Please design the handle of an optical module's release latch, for 100,000 modules a year. A technician pulls it straight out with up to 30 N, between closely packed neighbours.

Datum in mm: x from the module's plug end, y from its centreline, z from the cage floor. The handle is fixed for good to a steel slider with two arms 0.4 thick. Their outer faces are at y = ±8.15, from z = 1.4 to 7.1, ending at x = 76.6. Each has four 1.5 holes. A bridge joins them underneath, its lower face at z = -0.7.

Between the arms is the module's nose, 13.8 wide, starting at x = 70, with eaves above at z = 8.3. Fibre plugs up to 13 wide leave its face at x = 76.6, centred on z = 5, and their cords run on outward. Stay within 20.5 of width and x = 140 when pulled 1.8 out.

The handle has to pull firmly yet give way to fibre cords, so it is TPU of about Shore 60 D, injection moulded over the steel slider. The plastic runs through the arms' holes: 30 N over eight plugs of 1.5 diameter is 2.1 MPa in shear.

Cheeks from y = 7.1 to 9.25 wrap each arm and stay 0.2 clear of the nose. Beyond it they thin to legs 1.4 wide and 15.6 apart at their lower edge, so the plugs pass between them. At x = 110 a leg is about 1.3 x 2.8 after draft, and 15 N gives 4 MPa. The trough of the wave at x = 96 is worse off: the leg is about 1.4 x 3.3 there, but its middle lies 2.45 below the pull on the grip, so bending adds 15 MPa to 3 of tension. TPU this hard breaks at some 40 MPa, so the leg holds 18, though the wave flattens under a full pull.

The legs wave upward to carry the grip over the cords. The grip is a web from x = 114.2 to 124.2, dished on top and ribbed underneath for the fingers. Its end rim hangs to z = 5.7, so a 2 mm cord lifts it 0.3 and a thick boot more. The loop's walls have 0.6° of draft.

The part in CadQuery (millimetres):

```python
"""Pull tab. Drawn in the module's datum, then moved: its own origin is the datum's x = 70, y = 0, z = -0.7."""

import cadquery as cq

HEIGHT = 8.5
BLOCK_Z = 9.7
NOSE_X = 70
FRONT_X = 76.6
NOSE_Z = -0.2
ARM_Z = HEIGHT / 2
FINE_DRAFT = 0.6
CORNER_R = 0.5
PLAY = 0.1
STRIP = 0.4
FOLD_R = 0.8  # between bridge and arms: these bends run along the grain of the half-hard strip
ARM_OUT, ARM_DIP, ARM_H = 9.15, 1, 5.7
ARM_IN = ARM_OUT - ARM_DIP - STRIP  # inner face of the arms within the cheeks
BRIDGE_X, BRIDGE_END, BRIDGE_Z = 71.2, FRONT_X, NOSE_Z - PLAY - STRIP
KEY_D, KEY_HOLES = 1.5, [(x, z) for x in (72.6, 75.1) for z in (2.2, 5.2)]  # the pull tab is moulded through these
ARM_LOW = ARM_Z - ARM_H / 2
ARM_TOP = ARM_Z + ARM_H / 2
TAB_END, TAB_W, TAB_R, LEG_W, TAB_EDGE_R = 124.2, 18.5, 3.5, 1.5, 0.3
CHEEK_END, CHEEK_Z, CHEEK_TOP, CHEEK_R = 81.3, -1.2, 8.1, 2.5
CHEEK_IN, CHEEK_TAPER = 7.1, (77.2, 78.5)  # thicker round the slider
WAVE_XS, WAVE_TOP, WAVE_UNDER = (84, 96, 110), (CHEEK_TOP, 6.1, 8.5), (4.2, 2.8, 5.7)
WEB_X, WEB_R, WEB_Z, WEB_TOP, DISH_X, DISH_Z = 114.2, 2, 6.3, 7.9, 117.5, 7.5
TAB_ORIGIN = cq.Vector(NOSE_X, 0, BRIDGE_Z)  # where the slider holds it, and toward which it shrinks
RIB_X, RIB_PITCH, RIBS, RIB_W, RIB_L, RIB_H = 115.5, 1.1, 6, 0.6, 10, 0.2  # under the grip


def nearest(x, y, z):
    return cq.selectors.NearestToPointSelector((x, y, z))


def block(x0, x1, width, z0, z1, r=0):
    """A rectangle on z0, extruded to z1."""
    solid = cq.Workplane("XY", origin=((x0 + x1) / 2, 0, z0)).rect(x1 - x0, width).extrude(z1 - z0)
    return solid.edges("|Z").fillet(r) if r else solid


def make_slider():
    """The front of the slider, as far as the pull tab encloses it."""
    upright, y = BRIDGE_Z + STRIP + FOLD_R, ARM_IN + STRIP / 2
    rear = NOSE_X - 1
    # one arm, with its key holes
    arm = (
        cq.Workplane("XZ", origin=(0, ARM_IN, 0))
        .polyline([
            (rear, ARM_LOW), (BRIDGE_X, ARM_LOW), (BRIDGE_X, upright),
            (BRIDGE_END, upright), (BRIDGE_END, ARM_TOP), (rear, ARM_TOP),
        ])
        .close()
        .pushPoints(KEY_HOLES)
        .circle(KEY_D / 2)
        .extrude(-STRIP)
        .edges(nearest(BRIDGE_X, y, ARM_LOW))
        .fillet(0.3)
        .edges(nearest(BRIDGE_END, y, ARM_TOP))
        .fillet(0.8)
    )
    # half of the bridge
    bridge = (
        cq.Workplane("YZ", origin=(BRIDGE_X, 0, 0))
        .moveTo(0, BRIDGE_Z)
        .lineTo(ARM_IN - FOLD_R, BRIDGE_Z)
        .tangentArcPoint((ARM_IN + STRIP, upright), relative=False)
        .lineTo(ARM_IN + STRIP, ARM_LOW)
        .lineTo(ARM_IN, ARM_LOW)
        .lineTo(ARM_IN, upright)
        .tangentArcPoint((ARM_IN - FOLD_R, BRIDGE_Z + STRIP), relative=False)
        .lineTo(0, BRIDGE_Z + STRIP)
        .close()
        .extrude(BRIDGE_END - BRIDGE_X)
    )
    return arm.union(bridge).mirror("XZ", union=True)


def tab_wave():
    """Cheek, leg and grip seen from the side."""
    under, top = list(zip(WAVE_XS, WAVE_UNDER)), list(zip(WAVE_XS, WAVE_TOP))
    return (
        cq.Workplane("XZ")
        .moveTo(NOSE_X, CHEEK_Z)
        .lineTo(CHEEK_END - PLAY, CHEEK_Z)
        .lineTo(CHEEK_END, WAVE_UNDER[0])
        .lineTo(*under[0])
        .spline(under[1:], tangents=[(1, 0)] * 3, includeCurrent=True)
        .lineTo(TAB_END + 1, WAVE_UNDER[-1])
        .lineTo(TAB_END + 1, WAVE_TOP[-1])
        .lineTo(*top[-1])
        .spline([top[1], top[0]], tangents=[(-1, 0)] * 3, includeCurrent=True)
        .lineTo(NOSE_X, CHEEK_TOP)
        .close()
        .extrude(TAB_W, both=True)
        .edges(nearest(CHEEK_END - PLAY, 0, CHEEK_Z) + nearest(CHEEK_END, 0, WAVE_UNDER[0]))
        .fillet(CHEEK_R)
    )


def tab_loop():
    """The drafted loop in plan, running on behind the nose."""
    leg_in, rear, rise = TAB_W / 2 - LEG_W, NOSE_X - 2 * TAB_R, BLOCK_Z - CHEEK_Z

    def slab(inset, slope):
        plan = (
            cq.Sketch()
            .rect(TAB_END - rear - 2 * inset, TAB_W - 2 * inset)
            .vertices()
            .fillet(TAB_R - inset)
        )
        return (
            cq.Workplane("XY", origin=((rear + TAB_END) / 2, 0, CHEEK_Z))
            .placeSketch(plan)
            .extrude(rise, taper=slope)
        )

    # the cheeks' extra thickness, its taper running on into the leg
    x_in_leg, y_in_leg = 2 * CHEEK_TAPER[1] - CHEEK_TAPER[0], 2 * leg_in - CHEEK_IN
    cheeks = (
        cq.Workplane("XY", origin=(0, 0, CHEEK_Z))
        .polyline([(rear, CHEEK_IN), (CHEEK_TAPER[0], CHEEK_IN), (x_in_leg, y_in_leg), (rear, y_in_leg)])
        .close()
        .extrude(rise, taper=FINE_DRAFT)
        .mirror("XZ", union=True)
    )
    return slab(0, FINE_DRAFT).cut(slab(LEG_W, -FINE_DRAFT)).union(cheeks)


def tab_moulding():
    leg_in = TAB_W / 2 - LEG_W
    # the wave of cheeks and legs, cut to the loop
    tab = tab_wave().intersect(tab_loop())
    # round the crown along the walls, not across the legs
    tab = (
        tab.faces()
        .filter(lambda f: f.normalAt().z > 0.5)
        .edges()
        .filter(lambda e: e.Center().x > WEB_X or abs(e.tangentAt(0).x) > 0.1)
        .fillet(TAB_EDGE_R)
    )
    # the dished grip, ribbed underneath
    web = (
        block(WEB_X - 3 * WEB_R, TAB_END - LEG_W / 2, TAB_W - LEG_W, WEB_Z, WEB_TOP, r=TAB_R - LEG_W / 2)
        .cut(block(WEB_X - 5 * WEB_R, WEB_X, 2 * (leg_in + 2 * PLAY), WEB_Z, WEB_TOP, r=WEB_R))
        .cut(block(NOSE_X, WEB_X - WEB_R, TAB_W, WEB_Z, WEB_TOP))
        .edges(nearest(WEB_X, 0, WEB_TOP))
        .fillet(CORNER_R)
    )
    dish = (
        cq.Workplane("XZ")
        .polyline([(DISH_X - 1, WEB_TOP), (DISH_X + 1, DISH_Z), (TAB_END, DISH_Z), (TAB_END, WEB_TOP)])
        .close()
        .extrude(TAB_W, both=True)
    )
    ribs = (
        cq.Workplane("XY", origin=(0, 0, WEB_Z))
        .pushPoints([(RIB_X + k * RIB_PITCH + RIB_W / 2, 0) for k in range(RIBS)])
        .rect(RIB_W, RIB_L)
        .extrude(-RIB_H)
    )
    return tab.union(web.cut(dish)).union(ribs)


result = tab_moulding().cut(make_slider()).translate(-TAB_ORIGIN)
```
